A filled transformer tank is craned onto its base by four eyes, two on each end wall, 800 a year. The wall is 6 mm plate; above the eye a rim stands 54 out from it, and the bolted cover's top is 25 above the rim's underside, so the sling's hole belongs 115 out from the wall and 15 below the rim's underside, where a sling 30 thick can lean in by 45° past the cover's edge. The whole substation is held to 4 t, and the tank weighs less; the eyes are reckoned for 5.5 t, or 54 kN. If two eyes take it all, each bears 27 kN upward and, at that lean, another 27 kN inward.

The sling has to pass outside the cover, so the pull acts 115 mm from a wall only 6 thick. A bracket cut from 15 mm S235 plate brings it back over a long joint: its edge runs 160 down the wall, and its top lies under the whole width of the rim.

Both parts of the pull bend it the same way, with levers of 115 and 65 to the middle of that edge: 27,000 × 180/(15 × 160²/6) = 76 MPa. The inward push adds 11.

Slings that meet at one hook pull sideways too, for the holes stand 450 apart along each wall and 1,510 from end to end: 27,000 × 225/755 = 8,000 N. The rim steadies the plate to 54 out, where it is 136 deep, so this bends it across its thickness by 8,000 × 61/(136 × 15²/6) = 96 MPa. In all that makes 183, under the 235 at which S235 yields.

The hole is 36 for the 30 mm sling. At least 24 mm of metal surround it, so the leaning pull of 38 kN gives 38,000/(2 × 24 × 15) = 53 MPa. The nose is rounded to 40 round the hole. Below it the plate slopes back at 45° to a toe 30 wide, since the bending moment grows toward the wall and little is needed at the tip.

CAD program (CadQuery, mm):

```python
"""Tank eye. A bracket, welded along the end wall, x = 0, and under the rim; y = 0 is the height of its hole."""

import cadquery as cq

SHEET = 2
SOLE_T = 15
CHANNEL_H = 140
BASE_TOP = SOLE_T + CHANNEL_H
FLOOR_TOP = BASE_TOP + SHEET
TANK_H = 1950
TANK_T = 6
BOTTOM_T = 8
SKID = (100, 50, 6)
TANK_Z = FLOOR_TOP + SKID[1] + BOTTOM_T
TANK_TOP = TANK_Z + TANK_H
RIM_W = 60
HOOK_OUT = 115
HOOK_Z = 2150
HOOK_HOLE, HOOK_R, HOOK_T, HOOK_FOOT = 36, 42, 15, (30, 145)  # the foot: out, under the hole

(toe, low), rim, under, tip, r = HOOK_FOOT, RIM_W - TANK_T, TANK_TOP - HOOK_Z, HOOK_OUT + HOOK_R, HOOK_R - 2

eye = (
    cq.Workplane("XY")
    .polyline([(0, -low), (toe, -low), (tip, tip - toe - low), (tip, HOOK_R), (rim + HOOK_R, HOOK_R), (rim + under, under), (0, under)])
    .close()
    .extrude(HOOK_T / 2, both=True)
    .edges("|Z and (>X or >Y)")
    .fillet(r)
    .edges(cq.selectors.NearestToPointSelector((rim + under, under, 0)))
    .fillet(HOOK_T)
    .faces(">Z")
    .workplane(origin=(HOOK_OUT, 0, 0))
    .hole(HOOK_HOLE)
)

result = eye
```
